- Turns the spindle's rotation into the closing of a robot's two-fingered gripper. One each, 150 a year.
- Datum: the spindle's axis, x; the fingers swing in the x-y plane.
- Spindle: stainless steel, M6 x 1, up to 240 rpm. It pulls with 600 N, 900 at peak, over 22 mm of travel.
- Two push links, 12 thick with ends 8 wide, hang on 4 mm pins, 20 long, at y = ±12. They swing between 22 and 63 degrees from the axis. At the steep end each pin carries up to 1,000 N.
- Two fixed plates face each other at z = ±10.5. They keep the pins in. The nut must not turn with the spindle.
- Little grease, some dust.

The nut slides on stainless steel with little grease, so it is phosphor bronze. Over 12 mm of thread, 900 N press with about 8 MPa, which is low for that pair.

It is a block 12 x 34 x 20.8 mm, milled from three sides. Its height leaves 0.1 mm to each fixed plate, so the plates stop it turning and guide it.

Each end is a fork with a gap of 12.4 mm for the 12 mm link. The middle left between the forks is 12 mm wide, which leaves 2 mm behind the link's round end at any angle. The fork's arms are 4.2 thick. At 1,000 N on the pin each arm bears 500 N, about 33 MPa where the pin fills it. The pins are tapped into 4 mm holes, with 3 mm of bronze beyond them.

CAD program (FreeCAD, mm):

```python
"""Spindle nut."""

import FreeCAD as App
import Part
from FreeCAD import Vector

PIN_D = 4
PALM_Z = 10.5
FINGER_T = 12
NUT_PIN = 12

gap = FINGER_T / 2 + 0.2

nut = Part.makeBox(12, 2 * (NUT_PIN + 5), 2 * (PALM_Z - 0.1), Vector(-6, -NUT_PIN - 5, 0.1 - PALM_Z))
nut = nut.makeFillet(2, [e for e in nut.Edges if e.BoundBox.XLength < 0.01 and e.BoundBox.YLength < 0.01])

cutters = [Part.makeCylinder(3, 14, Vector(-7, 0, 0), Vector(1, 0, 0))]
for side in (-1, 1):
    slot = Part.makeBox(14, 24, 2 * gap, Vector(-7, 18 * side - 12, -gap))
    slot = slot.makeFillet(2.2, [e for e in slot.Edges if e.BoundBox.YLength < 0.01 and e.BoundBox.ZLength < 0.01])
    cutters.append(slot)
    # The pin holes run into the slot from both ends
    cutters.append(Part.makeCylinder(PIN_D / 2, 2 * PALM_Z, Vector(0, side * NUT_PIN, -PALM_Z)))

for cutter in cutters:
    nut = nut.cut(cutter)

result = nut.removeSplitter()
Part.show(result)
```
